Laboratories strap a 150 g computer or sensor to the top of a caged quadcopter, and this deck carries it. In a landing at 18 g the payload presses with 26 N at the centre. The deck lies on two propeller guards and is held by M4 screws into posts at (±23, ±141), (±32.5, ±122.5) and (±48.5, 0) mm from the centre, nose toward −y. Propellers 127 mm across turn at (±83, ±70), and the air above them must stay free. Two upright tail plates end in tabs 20 mm long and 2 mm thick at (±17, 123.5), and a video antenna 11 mm across stands below at (0, 141), where no metal should cover it. A six-sided badge of 0.5 mm ABS is glued on top at the centre; it is 56 mm wide, 70 mm long between its points at nose and tail, and 36 mm long at its two straight sides. Use is dry, mass counts, and 300 are made a year.

The deck follows the propellers: its edges run 66.5 mm from each axis, 3 mm outside the blade tips. That gives a spine 33 mm wide at the motors and lobes that reach 120 mm across at the waist posts.

I mill it from 2 mm 7075-T6 and anodise it. Pockets from below leave 0.5 mm floors and 0.8 mm rims, with full thickness round the ten screws. The top stays flat for the payload. Twelve vents lighten the spine and let a strap through. Six more windows in the middle are separated by 3 mm ribs, and the badge covers them.

Slots 2.3 mm wide take the tail tabs with 0.3 mm of play. A round notch of 14 mm radius at the tail leaves the antenna uncovered, and the nose has the same notch.

The part in CadQuery (millimetres):

```python
"""Deck."""

from math import atan2, degrees, dist
import cadquery as cq

MOTOR_X, MOTOR_Y = 83, 70
DECK_T = 2
LUG_R = 6
WAIST_POST_X = 48.5
INNER_POST, END_POST = (32.5, 122.5), (23, 141)
END_Y = 148
NOTCH_X = 14
M4_CLEAR = 4.3
CORNER_R = 2
VENT_R = 1.6
VENTS = [
    [(4.5, 35), (15.5, 42), (12.5, 53), (4.5, 49.5)],
    [(4.5, 56), (11.5, 59), (11.5, 76), (4.5, 76)],
    [(4.5, 84), (11.5, 85), (18.5, 104), (4.5, 100)],
]
DECK_EDGE_R, DECK_TAB_X, DECK_LOBE_X = 66.5, 30.5, 60
DECK_SHOULDER = [(DECK_TAB_X, 135), (46, 123)]
BADGE_W = 56
BADGE_L = 70
BADGE_SIDE = 36
BADGE_LAND, BADGE_RIB = 4, 3  # the badge is glued to this rim and these ribs, round six lightening windows in the deck
TAIL_X = 17
TAIL_TAB_Y = 123.5
TAIL_TAB_L = 20
TAIL_SLOT_W = 2.3
POCKET_FLOOR, POCKET_RIM, POCKET_R, POCKET_LEAST = 0.5, 0.8, 1.6, 3  # the last is the least area that the cutter's centre is sent into
LAND_R = 4.3
END_RIB_Y, LOBE_RIB, BADGE_RIB_ENDS = 111, (22, 13), ((14, 22), (27, 40))
SIDES = (1, -1)


def quartered(*points):
    """The points and their mirror images about both axes."""
    return list(dict.fromkeys((sx * x, sy * y) for x, y in points for sx in SIDES for sy in SIDES))


END_POSTS, WAIST_POSTS = quartered(END_POST, INNER_POST), quartered((WAIST_POST_X, 0))
DECK_POSTS = END_POSTS + WAIST_POSTS
TAIL_SLOTS = [(s * TAIL_X, TAIL_TAB_Y) for s in SIDES]
BADGE_CORNERS = [(s * x, s * y) for s in SIDES for x, y in ((BADGE_W / 2, -BADGE_SIDE / 2), (BADGE_W / 2, BADGE_SIDE / 2), (0, BADGE_L / 2))]
WAIST_POST = WAIST_POSTS[0]
LOBE_STAY = (POCKET_RIM, WAIST_POST, LOBE_RIB)
END_RIBS = [(POCKET_RIM, INNER_POST, (0, INNER_POST[1])), (POCKET_RIM, INNER_POST, END_POST), (POCKET_RIM, (TAIL_X, VENTS[2][2][1]), (TAIL_X, END_Y))]


def vents(rows, sides):
    cut = cq.Workplane("XY")
    for row in rows:
        for sy in sides:
            for sx in SIDES:
                cut = cut.polyline([(sx * x, sy * y) for x, y in row]).close()
    return cut.extrude(DECK_T).edges("|Z").fillet(VENT_R)


def pockets(outline, lands, ribs):
    """All of the outline but its rims, the lands (radius, places) and the ribs (width, from, to), which stand in all four quarters."""
    core = cq.Sketch().face(outline.outerWire().offset2D(-POCKET_RIM - POCKET_R)[0])
    for window in outline.innerWires():
        core = core.face(window.offset2D(POCKET_RIM + POCKET_R)[0], mode="s")
    for radius, places in lands:
        core = core.push(places).circle(radius + POCKET_R, mode="s")
    for width, (x0, y0), (x1, y1) in ribs:
        for sx, sy in quartered((1, 1)):
            angle = degrees(atan2(sy * (y1 - y0), sx * (x1 - x0)))
            core = core.push([(sx * (x0 + x1) / 2, sy * (y0 + y1) / 2)]).slot(
                dist((x0, y0), (x1, y1)), width + 2 * POCKET_R, angle, mode="s"
            )
    rounded = []
    for face in core.reset().clean():
        if face.Area() > POCKET_LEAST:
            outer = face.outerWire().offset2D(POCKET_R)[0]
            inner = [wire.offset2D(-POCKET_R)[0] for wire in face.innerWires()]
            rounded.append(cq.Solid.extrudeLinear(outer, inner, cq.Vector(0, 0, DECK_T - POCKET_FLOOR)))
    return cq.Workplane("XY").newObject(rounded)


def badge_windows():
    windows = cq.Workplane("XY").polyline(BADGE_CORNERS).close().offset2D(-BADGE_LAND).extrude(DECK_T)
    for x, y in BADGE_CORNERS[:3]:
        rib = cq.Workplane("XY").transformed(rotate=(0, 0, degrees(atan2(y, x)))).rect(BADGE_L, BADGE_RIB).extrude(DECK_T)
        windows = windows.cut(rib)
    return windows.edges("|Z").fillet(VENT_R)


quarter = [(DECK_LOBE_X, MOTOR_Y), *DECK_SHOULDER[::-1], (DECK_TAB_X, END_Y)]
half = quarter + [(-x, y) for x, y in quarter[::-1]]

deck = (
    cq.Workplane("XY")
    .polyline(half + [(-x, -y) for x, y in half])
    .close()
    .extrude(DECK_T)
    .pushPoints(quartered((MOTOR_X, MOTOR_Y)))
    .circle(DECK_EDGE_R)
    .cutBlind(DECK_T)
    .pushPoints(quartered((0, END_Y)))
    .circle(NOTCH_X)
    .cutBlind(DECK_T)
)
deck = deck.edges("|Z").filter(lambda e: abs(e.Center().y) > END_Y - 1).fillet(CORNER_R)
# the lobes' corners and both ends of the shoulders
deck = (
    deck.edges("|Z")
    .filter(lambda e: abs(e.Center().x) > DECK_TAB_X - 1 and abs(e.Center().y) < DECK_SHOULDER[0][1] + 1)
    .fillet(LUG_R + 1)
)
deck = (
    deck.cut(vents(VENTS, SIDES))
    .cut(badge_windows())
    .pushPoints(TAIL_SLOTS)
    .slot2D(TAIL_TAB_L + TAIL_SLOT_W, TAIL_SLOT_W, 90)
    .cutBlind(DECK_T)
)

ribs = [*END_RIBS, (POCKET_RIM, (0, END_RIB_Y), (INNER_POST[0], END_RIB_Y)), LOBE_STAY, (POCKET_RIM, *BADGE_RIB_ENDS)]
deck = deck.cut(pockets(deck.faces("<Z").val(), [(LAND_R, DECK_POSTS)], ribs))
deck = deck.pushPoints(DECK_POSTS).circle(M4_CLEAR / 2).cutBlind(DECK_T)

result = deck
```
